A soft rubber relief valve sits in a pocket on the front of a hand light. It needs a cover that stops fingers and debris, but lets gas out.

The pocket is in glass-filled nylon. Take its ledge as zero, outward positive: the bore above the ledge is 7.94 mm in diameter and opens to 8.4 mm at the outer face, at 2 mm. Below the ledge the pocket is 7.2 mm across, and the valve's top lies 4.8 mm down.

The cover should end flush, because gloves and coats rub over it, and must stay in through falls and hosing. It won't be removed. We fit one to each of 10,000 lights a year.

The cover is small, exposed and never removed, so I make it a solid disc of 304 stainless steel, headed from wire and pierced. That wastes little metal and needs no turning.

It is 8 mm across in a 7.94 mm bore: a press fit with 0.06 mm of interference, with no screw or glue. Moulding tolerance and creep of the nylon can use up that little, so the fit alone won't keep it in. A knurl rolled on its edge does, which the program leaves out: the cover is pressed in with a hot tip, and the nylon flows round the knurl. It is 2 mm thick, so it lands on the ledge and ends flush. The lower edge is chamfered to start straight in the bore.

One central hole of 1.8 mm lets the gas out. It is small enough to keep a finger off the valve, and countersunk outside. A recess 3.6 mm across behind it shortens the length to be pierced. The face is dished by 0.2 mm inside a narrow rim, so the rim takes the rubbing.

CAD program (FreeCAD, mm):

```python
"""Vent cap. Dished inside a narrow rim, its hole countersunk. The knurl on its edge is left out"""

import FreeCAD as App
import Part
from FreeCAD import Vector

CAP_D = 8
CAP_T = 2
CAP_HOLE = 1.8
CAP_PROFILE = [(CAP_HOLE / 2, CAP_T - 0.5), (CAP_HOLE / 2, 0.8), (1.8, 0.8), (1.8, 0), (CAP_D / 2 - 0.2, 0), (CAP_D / 2, 0.3), (CAP_D / 2, CAP_T - 0.2), (CAP_D / 2 - 0.2, CAP_T),
               (CAP_D / 2 - 0.6, CAP_T), (CAP_D / 2 - 0.9, CAP_T - 0.2), (CAP_HOLE / 2 + 0.4, CAP_T - 0.2)]

points = [Vector(x, 0, z) for x, z in CAP_PROFILE]
profile = Part.Face(Part.makePolygon(points + [points[0]]))
cap = profile.revolve(Vector(0, 0, 0), Vector(0, 0, 1), 360)

result = cap
Part.show(result)
```
